Two home sensors on our robot need holding, and I'd like one part to serve both. Each is an M8×1 inductive sensor, 24 mm long and 10 g, with two nuts 13 across flats and 4 high. Its distance to the target has to be adjustable.

In both places there is a flat face with two M3 threads, 7 mm apart. The sensor's axis runs parallel to that face, 23 mm off it, in line with the two threads. Measured along the axis from the first thread towards the second, one sensor's body covers −21 to +3 mm and the other's −15 to +9 mm. The only load is the arm's jerk when it brakes. 60 a year.

An angle with one bend does it. I laser-cut it from 2 mm 5052 aluminium, which bends at a 2 mm radius without cracking, and tumble off the edges. For a 10 g sensor 2 mm is plenty.

The sensor goes through a plain 8.4 mm hole with a nut on each side, so its distance is set by turning the nuts.

The shelf's place has to suit both sensors. With its nuts it takes 10 mm of the body, and the two bodies share only −15 to +3 mm. I put the shelf's outer face 10 mm before the first screw, so the nuts lie between −14 and −4 mm.

It is 18 mm wide, because the nuts are 15 mm across their corners, and reaches 32 mm out to carry them fully. The foot is 22 mm high, with 3.4 mm holes at 10 and 17 mm.

The part in FreeCAD (millimetres):

```python
"""Sensor bracket. Its foot lies on y = 0, and z = 0 is the shelf's outer face, 10 mm before the first screw."""

import math

import FreeCAD as App
import Part
from FreeCAD import Vector

CLEAR = {3: 3.4, 4: 4.5, 5: 5.5, 6: 6.6, 8: 9}
SENSOR_HOLE = 8.4
FOREARM_L = 275
ROLL_SENSOR = (FOREARM_L - 24, -24)  # x and y of one sensor's axis on the arm; the face that its bracket is screwed to is y = -UPRIGHT_Y
BRACKET_T, BRACKET_W, BRACKET_REACH, BRACKET_FOOT, BRACKET_SCREW_Z = 2, 18, 32, 22, (10, 17)
UPRIGHT_Y = 47
DOWN = Vector(0, 0, -1)
BACK = Vector(0, 1, 0)


def plain(mouths, face, d, depth):
    """A round cutter at each mouth of a face that looks along `face`."""
    return [Part.makeCylinder(d / 2, depth, mouth, -face) for mouth in mouths]


def bent(reach, foot, thickness, radius, x):
    """Section of a bent sheet at x, with its outer corner on y = z = 0; radius is that of the inner side."""
    outer = radius + thickness
    middle = math.sqrt(0.5)

    def at(y, z):
        return Vector(x, y, z)

    def on_bend(r):
        return at(-outer + r * middle, outer - r * middle)

    return Part.Face(Part.Wire([
        Part.LineSegment(at(-reach, 0), at(-outer, 0)).toShape(),
        Part.Arc(at(-outer, 0), on_bend(outer), at(0, outer)).toShape(),
        Part.LineSegment(at(0, outer), at(0, foot)).toShape(),
        Part.LineSegment(at(0, foot), at(-thickness, foot)).toShape(),
        Part.LineSegment(at(-thickness, foot), at(-thickness, outer)).toShape(),
        Part.Arc(at(-thickness, outer), on_bend(radius), at(-outer, thickness)).toShape(),
        Part.LineSegment(at(-outer, thickness), at(-reach, thickness)).toShape(),
        Part.LineSegment(at(-reach, thickness), at(-reach, 0)).toShape(),
    ]))


BRACKET_SENSOR = (0, -UPRIGHT_Y - ROLL_SENSOR[1])

section = bent(BRACKET_REACH, BRACKET_FOOT, BRACKET_T, BRACKET_T, -BRACKET_W / 2)
bracket = section.extrude(Vector(BRACKET_W, 0, 0))
holes = plain([Vector(*BRACKET_SENSOR, 0)], DOWN, SENSOR_HOLE, BRACKET_T)
holes += plain([Vector(0, 0, z) for z in BRACKET_SCREW_Z], BACK, CLEAR[3], BRACKET_T)

result = bracket.cut(holes)
Part.show(result)
```
